Please design the lid of a stackable home battery box: it covers live cells (IP20, indoors).

Datum: case front face and middle line, in mm. The lid drops between side walls 437 apart and a rear wall at 743.5, onto a steel seat 2 below the wall tops. At the front it covers the panel's top edge. The next box's flat floor must lie on lid and walls together.

The seat has M4 threads at x ±208, y 15, 190, 372, 528 and 688, and at x ±54, y 14 and 735. Four closed steel cups for the next box's feet, 28.6 outside, hang from the lid at x ±195, y 68 and 721, through 30 mm sockets in the seat.

Two 126 kg boxes may stand above, up to 618 N per cup. It is opened by hand and may overhang the front by 15. Yearly need: 2,000.

A flat 2 mm sheet fills the 2 mm recess, so lid and wall tops share one level before coating. DC01 steel welds to the steel cups. Laser cutting needs no die at 2,000 a year, and the lid is powder coated once the cups are in.

It measures 435.6 x 742.8 mm, leaving 0.7 mm at each side wall and at the rear before coating. The fourteen screw holes are countersunk to 8.4 mm for M4 screws, because a raised head would hold the upper box off the lid.

The cups sit in 28.8 mm holes, 0.1 mm clear all round, and are welded flush. Each hole's edge lies only 0.6 mm inside the edge of the seat's socket, so a foot's 618 N passes almost straight into the seat. How far seat and lid bend is to be tested.

A flush lid gives fingers nothing to hold. A lip 80 mm wide therefore stands 8 mm out over the front panel.

The part in CadQuery (millimetres):

```python
"""Lid."""

import cadquery as cq

WIDTH = 440
LENGTH = 745
SHEET = 1.5
PANEL_T = 2
INNER_W, REAR_Y = WIDTH - 2 * SHEET, LENGTH - SHEET
SEAM = 0.7  # play round panel and lid, before coating
SUNK_HOLE, SUNK_D = 5.8, 8.4  # a DIN 965 M4 head lies flush
RIM_TABS = [(x, y) for x in (-54, 54) for y in (14, LENGTH - 10)]
LID_SCREWS = [(x, y) for x in (-208, 208) for y in (15, 190, 372, 528, 688)] + RIM_TABS
CUP_D = 28.6
MEMBER_Y = (68, 721)
SOCKETS = [(x, y) for x in (-195, 195) for y in MEMBER_Y]

# a lip over the panel, to lift it by
lip = (
    cq.Workplane("XY", origin=(0, 0, -PANEL_T))
    .box(80, 16, PANEL_T, centered=(True, True, False))
    .edges("|Z")
    .fillet(4)
)

lid = (
    cq.Workplane("XY", origin=(0, 0, -PANEL_T))
    .box(INNER_W - 2 * SEAM, REAR_Y - SEAM, PANEL_T, centered=(True, False, False))
    .edges("|Z")
    .fillet(1)
    .union(lip)
)
lid = (
    lid.faces(">Z")
    .workplane(origin=(0, 0, 0))
    .pushPoints(SOCKETS)
    .hole(CUP_D + 0.2)
)
lid = (
    lid.faces(">Z")
    .workplane(origin=(0, 0, 0))
    .pushPoints(LID_SCREWS)
    .cskHole(SUNK_HOLE, SUNK_D, 90)
)

result = lid
```
